- Supports a thin solar laminate between the main members of its backing frame, on a field robot.
- Datum: centre of the frame's middle member, which is 50 wide. This part runs parallel to it, centred 340 mm to one side; the next parallel member's inner edge is 670 mm from the datum.
- It fills the 630 mm gap between a front and a rear rail, both 20 high, and is welded to them.
- The laminate is bonded across the top, so all top faces are flush. The underside must not hang below the rails.
- Load: a 200 N push of a hand at mid-length while the panel is cleaned.
- The panel is lifted by an actuator, so weight counts.
- Outdoors all season.
- 100 a year.

Without a member here the laminate would span 645 mm from the middle member to the side. With it, the longest free span is 320 mm.

The rails set the height at 20 mm. A 20 x 20 x 2 box section with 2 mm corners has a section modulus of about 756 mm³. A 200 N push at the middle of 630 mm gives 31.5 N m, so 42 MPa, and a sag of about 2 mm if the ends were free to turn. A flat bar of the same weight would lie well below that height and be far softer.

A closed section also gives a flat top 16 mm wide for the adhesive and four walls to weld at each end. The rib weighs about 0.24 kg.

It needs no holes, so the work is two square saw cuts in stock 6061-T6 section. It is painted together with the welded frame.

The part in build123d (millimetres):

```python
"""Backing rib. The origin is at its own mid-length, on its underside, 340 mm to the side of the middle member's centre line."""

from build123d import *

BOX_WALL, BOX_CORNER = 2, 2  # extruded box sections
PANEL_D = 710
EDGE_W = 30
RIB_W = 20
BACKING_H = 20
SPINE_W = 50
RIB_L = PANEL_D - SPINE_W - EDGE_W


def box_section(width, height, length, wall=BOX_WALL):
    """Extruded box section along x, standing on z = 0."""
    with BuildSketch(Plane.YZ.offset(-length / 2)) as sketch:
        with Locations((0, height / 2)):
            RectangleRounded(width, height, BOX_CORNER)
            Rectangle(width - 2 * wall, height - 2 * wall, mode=Mode.SUBTRACT)
    extrude(sketch.sketch, amount=length)


with BuildPart() as part:
    box_section(RIB_W, BACKING_H, RIB_L)

result = part.part
```
